Around the foot of each robot arm a shoulder turns 110° each way. This guard keeps fingers and loose leads away from it. Datum: the turning axis, at the underside of the arm's foot.

- The shoulder sweeps a radius of 53 mm. The foot's top is 15 mm up.
- A fixed column behind the axis ends 72 mm up and carries the guard. It has 2.3 mm pilot holes, 8 mm deep, 57 mm behind the axis and 10 mm to each side. Leads come up out of its top through a 13 mm hole, 49 mm behind the axis.
- The servo holder round the column is 44 mm wide, reaches 68 mm behind the axis and also ends 72 mm up.
- A board cover is screwed to the guard's rear, on a flat face 68 mm behind the axis, at 19.5 mm to each side and 77 mm up.
- Foot bolts 51.8 mm behind and 31.75 mm aside, with 7 mm heads, stay within reach of a straight key.
- It carries only the cover and a resting hand. 200 a year.

A plain ring guards the shoulder from the side: 120 mm across with a 3 mm wall. Its 57 mm inner radius leaves 4 mm round the shoulder. It runs from 15.5 to 87 mm up all round. It so clears the foot by 0.5 mm, and hangs from the column alone.

A wall that started 25 mm up over the rear of the foot would leave a 10 mm slot there, and let a slim finger in to the shoulder. It therefore runs down to 15.5 mm there too. The ring stays open above, where the shoulder carries the arm, and, ahead of the foot, below, because it is lowered over the shoulder. A finger that reaches in there can be pinched: the servo stalls at 2.94 N m, which is 2.94 / 0.053 = 55 N at the shoulder's edge. A vinyl label on the front of the ring therefore reads "Switch off the drives before you reach in". It warns, but it keeps no finger out.

At the rear the ring turns into a solid land, 15 mm thick, which rests on the column's top. It stops 48 mm behind the axis and so covers the rear 7.5 mm of the 13 mm lead hole. The leads come up through the 5.5 mm left in front: two flat rows of 1.3 mm wire, one behind the other, take 2.6 mm. Two screws go down through it, with 3 mm of plastic under their heads. The same land takes the cover's screws, in pilot holes 11 mm deep. Below it a window lets the column and holder in, with 0.2 mm on each side.

The rear foot bolts lie right under the wall. The wall therefore steps round them in two flutes with 8.4 mm bores, and a key passes straight down.

It is printed in PLA, upside down on its rim, with the rear window open upward. Only the screw seats need support.

The part in CadQuery (millimetres):

```python
"""Cup."""

import cadquery as cq

PUSH = 0.2                      # a side, between printed pieces
LEAD_IN = 0.6
M3_CLEAR = 3.2
M3_PILOT = 2.3
M3_HEAD = 6
M3_FLOOR = 3
M4_HEAD = 8.4
FOOT_BOLTS = [(x, s * y) for x, y in ((18, 27.8), (-51.8, 31.75)) for s in (1, -1)]
COLUMN_TOP = 72
HOLDER_W = 22
HOLDER_REAR = -68
COVER_SCREWS = [(19.5, 77), (-19.5, 77)]
CUP_R, CUP_WALL, CUP_Z = 60, 3, (15.5, 87)      # 0.5 over the foot, to keep fingers out; the warning label goes on the front
CUP_LAND, CUP_PAD = (-48, 76), (-51.5, 28)      # the cup rests on the column and takes the cover's screws
CUP_SCREWS = [(-57, 10), (-57, -10)]
CUP_FLUTES = FOOT_BOLTS[2:]     # the wall steps round the rear foot bolts, so that a straight key reaches them


def block(x0, x1, y0, y1, z0, z1):
    return cq.Workplane("XY").box(x1 - x0, y1 - y0, z1 - z0, centered=False).translate((x0, y0, z0))


def rounds(spots, d, z0, z1, on="XY"):
    """Holes or bosses."""
    return cq.Workplane(on).workplane(offset=z0).pushPoints(spots).circle(d / 2).extrude(z1 - z0)


def mouth(x0, x1, y0, y1, z):
    """The lead-in chamfer of a square pocket that opens downward at z."""
    wide, narrow = 2 * (LEAD_IN + 0.1), -2 * 0.1
    return (
        cq.Workplane("XY", origin=((x0 + x1) / 2, (y0 + y1) / 2, z - 0.1))
        .rect(x1 - x0 + wide, y1 - y0 + wide)
        .workplane(offset=LEAD_IN + 0.2)
        .rect(x1 - x0 + narrow, y1 - y0 + narrow)
        .loft(ruled=True)
    )


low, high = CUP_Z
room = (
    rounds([(0, 0)], 2 * (CUP_R - CUP_WALL), low, high)
    .cut(rounds(CUP_FLUTES, M4_HEAD + 2 * CUP_WALL, low, high))
    .cut(block(CUP_LAND[0] - CUP_R, CUP_LAND[0], -CUP_R, CUP_R, CUP_LAND[1], high))
)
cup = (
    rounds([(0, 0)], 2 * CUP_R, low, high)
    .faces("<Z").edges().fillet(CUP_WALL / 2)
    .faces(">Z").edges().chamfer(0.8)
    .cut(room)
    .union(block(HOLDER_REAR, CUP_PAD[0], -CUP_PAD[1], CUP_PAD[1], low, high))
    .cut(rounds(CUP_FLUTES, M4_HEAD, low - 1, high))
    .cut(block(HOLDER_REAR, CUP_LAND[0], -HOLDER_W - PUSH, HOLDER_W + PUSH, low, COLUMN_TOP))
    .cut(mouth(HOLDER_REAR, CUP_LAND[0], -HOLDER_W - PUSH, HOLDER_W + PUSH, low))
    .cut(rounds(COVER_SCREWS, M3_PILOT, HOLDER_REAR, HOLDER_REAR + 11, "YZ"))
    .cut(rounds(CUP_SCREWS, M3_CLEAR, COLUMN_TOP, high))
    .cut(rounds(CUP_SCREWS, M3_HEAD, COLUMN_TOP + M3_FLOOR, high))
)

result = cup
```
